Over each drive wheel's swing arm, a bracket on the frame has to hold the upper end of the suspension spring and a rubber buffer; a year's robots take 400, and the same piece should serve left and right. The datum lies on the outer faces of two upright posts, midway between them, level with the spring's upper end: the posts take M5 screws 40 mm to each side at heights of 19 and 45 mm, the spring's seat has an M5 screw 40 mm out, and the 20 mm buffer sits 40 mm out and 52 mm toward the rear. A stay for the body cover is screwed on top with two M4 screws, 46 mm out and 20.5 mm rearward, and 22 mm out and 17 mm rearward, and the worst upward load is 125 N from the spring with 318 N from the buffer.

An angle of 3 mm steel sheet does this with one bend. One leg lies on the posts, the other reaches 56 mm out over spring and buffer. It is 136 mm wide, so the buffer is fully backed at either end and one piece fits both sides. For the same reason the stay's holes are there twice, mirrored.

Spring and buffer together push up with 443 N at 40 mm, or 17.7 Nm. At the lower row of post screws the leg keeps 136 - 2 × 6.4 = 123 mm of width, about 185 mm³ of section modulus, which gives 96 MPa. The buffer pushes off-centre, so the peak is higher, but S235 yields at 235 MPa. Aluminium sheet of this thickness would flex three times as much and soften the buffer.

The holes for the posts and the stay take pressed-in nuts, so no loose nut has to be held. Laser cutting, one bend and powder coat need no tool of their own.

CAD program (FreeCAD, mm):

```python
"""Spring bridge."""

import math
import FreeCAD as App
import Part
from FreeCAD import Vector

FRONT = -1
SIDES = (-1, 1)


def pair(x, y=0):
    return [(side * x, y) for side in SIDES]


def corners(x, y, centre=(0, 0)):
    return [(centre[0] + i * x, centre[1] + j * y) for j in SIDES for i in SIDES]


CLEAR = {2.5: 2.9, 3: 3.4, 4: 4.5, 5: 5.5, 6: 6.6}
CLINCH_HOLE = 5.4
LARGE_CLINCH_HOLE = 6.4
THICK_SHEET = 3
LEAN = 8
SCREEN_Z, CHEST_Y = 795, 195
SKIN_DRAFT = 2.6


def chest_y(z):
    """How far the flat of the chest, and that of the back, stands from the middle."""
    return CHEST_Y - (z - SCREEN_Z) * math.tan(math.radians(LEAN))


BODY_ROWS = (
    (74, 220, 232, 90, 90), (100, 250, 252, 90, 90), (120, 264, 261, 90, 90), (150, 279, 266, 88, 88),
    (200, 290, 268, 84, 84), (270, 294, 265, 84, 84), (350, 294, chest_y(350), 92, 92), (420, 292, chest_y(420), 108, 112),
    (490, 289, chest_y(490), 127, 125), (560, 285, chest_y(560), 140, 125), (690, 274, chest_y(690), 140, 125),
    (820, 257, chest_y(820), 140, 125), (900, 241, chest_y(900), 140, 123), (980, 219, chest_y(980), 140, 112),
    (1035, 196, chest_y(1035), 140, 96), (1080, 167, 149, 104, 69), (1115, 126, 122, 52, 40),
    (1133, 82, 81, 21, 19), (1145, 32, 32, 10, 10))
ARM_X = 160
PIVOT_Z = 96
ARM_TOP = 22
SPRING_FITTED = 70
SPRING_POCKET = (27, 4)
SPRING_Z = PIVOT_Z + ARM_TOP - SPRING_POCKET[1]
SPRING_TOP = SPRING_Z + SPRING_FITTED
PROFILE = 20
POST_X, POST_Y = 110, 50
BRIDGE_LEG, BRIDGE_WIDTH = 56, 136
BRIDGE_SCREWS = corners(POST_Y - PROFILE / 2, 13, (0, 32))
STAY_Z = 205
STAY_TURN = 8.5
STAY_FEET = [(0, 122), (0, 146)]


def row_at(rows, share):
    """The row at a share of the way up the outline, on curves that never overshoot the given rows."""
    steps = [math.hypot(b[0] - a[0], b[1] - a[1]) for a, b in zip(rows, rows[1:])]
    rates = [[(v - u) / h for u, v in zip(a, b)] for a, b, h in zip(rows, rows[1:], steps)]
    inner = [[2 * p * q / (p + q) if p * q > 0 else 0 for p, q in zip(a, b)] for a, b in zip(rates, rates[1:])]
    slopes = [rates[0], *inner, rates[-1]]
    run, k = share * sum(steps), 0
    while k < len(steps) - 1 and run > steps[k]:
        run, k = run - steps[k], k + 1
    t, h = run / steps[k], steps[k]
    return [(1 + 2 * t) * (1 - t) ** 2 * a + t * (1 - t) ** 2 * h * p + t * t * (3 - 2 * t) * b + t * t * (t - 1) * h * q
            for a, b, p, q in zip(rows[k], rows[k + 1], slopes[k], slopes[k + 1])]


def skin_point(rows, side, share, turn):
    """A point of the right flank, from the seam (turn 0) to the flat (turn 90)."""
    z, half, depth, front_flat, rear_flat = row_at(rows, share)
    flat = front_flat if side == FRONT else rear_flat
    lean = max(row[2] for row in rows) * math.tan(math.radians(SKIN_DRAFT))
    sin, cos = math.sin(math.radians(turn)), math.cos(math.radians(turn))
    return Vector(flat + (half - flat - lean * sin) * cos, side * depth * sin, z)


def share_at(rows, z):
    low, high = 0, 1
    while high - low > 1e-8:
        middle = (low + high) / 2
        low, high = (middle, high) if row_at(rows, middle)[0] < z else (low, middle)
    return low


def upright(position, angle):
    """A place turned about the vertical."""
    return App.Placement(position, App.Rotation(Vector(0, 0, 1), angle))


def on_skin(z, turn, hand=1):
    """An upright place on the body's front flank, with its -Y pointing out."""
    share = share_at(BODY_ROWS, z)
    point = skin_point(BODY_ROWS, FRONT, share, turn)
    along = skin_point(BODY_ROWS, FRONT, share, turn - 0.1) - skin_point(BODY_ROWS, FRONT, share, turn + 0.1)
    return upright(Vector(hand * point.x, point.y, z), hand * round(math.degrees(math.atan2(along.y, along.x))))


def bent_section(leg, thickness, x):
    """Angle section in YZ, bent to an inner radius of one thickness."""
    def at(y, z):
        return Vector(x, y, z)

    t, bend = thickness, 2 * thickness
    outer = bend - bend * math.sqrt(0.5)
    inner = bend - t * math.sqrt(0.5)
    edges = [
        Part.LineSegment(at(0, leg), at(0, bend)),
        Part.Arc(at(0, bend), at(outer, outer), at(bend, 0)),
        Part.LineSegment(at(bend, 0), at(leg, 0)),
        Part.LineSegment(at(leg, 0), at(leg, t)),
        Part.LineSegment(at(leg, t), at(bend, t)),
        Part.Arc(at(bend, t), at(inner, inner), at(t, bend)),
        Part.LineSegment(at(t, bend), at(t, leg)),
        Part.LineSegment(at(t, leg), at(0, leg)),
    ]
    return Part.Face(Part.Wire([edge.toShape() for edge in edges]))


def holes(plane, points, d, depth):
    """Cutters through a sheet that lies against the plane, on either side."""
    axis = plane.Rotation.multVec(Vector(0, 0, 1))
    return [Part.makeCylinder(d / 2, 4 * depth, plane.multVec(Vector(x, y, -2 * depth)), axis) for x, y in points]


def in_plan(places, points):
    """Where the points of each place lie, seen from above."""
    return [tuple(place.multVec(Vector(*point, 0)))[:2] for place in places for point in points]


XY = App.Placement()
XZ = App.Placement(Vector(), App.Rotation(Vector(1, 0, 0), 90))
TURNED = upright(Vector(), 180)
BRIDGES = [upright(Vector(side * (POST_X + PROFILE / 2), 0, SPRING_TOP), -side * 90) for side in SIDES]
STAYS = [TURNED * on_skin(STAY_Z, STAY_TURN, -side) for side in SIDES]

bridge = bent_section(BRIDGE_LEG, THICK_SHEET, -BRIDGE_WIDTH / 2).extrude(Vector(BRIDGE_WIDTH, 0, 0))
bridge = bridge.makeFillet(8, [e for e in bridge.Edges
                               if e.CenterOfMass.y > BRIDGE_LEG - 0.01 and abs(e.Length - THICK_SHEET) < 0.01])
cutters = holes(XZ, BRIDGE_SCREWS, LARGE_CLINCH_HOLE, THICK_SHEET)
cutters += holes(XY, [(0, ARM_X - POST_X - PROFILE / 2)], CLEAR[5], THICK_SHEET)
cutters += holes(XY, [at for foot in in_plan([BRIDGES[1].inverse() * STAYS[1]], STAY_FEET) for at in pair(*foot)], CLINCH_HOLE, THICK_SHEET)

result = bridge.cut(cutters)
Part.show(result)
```
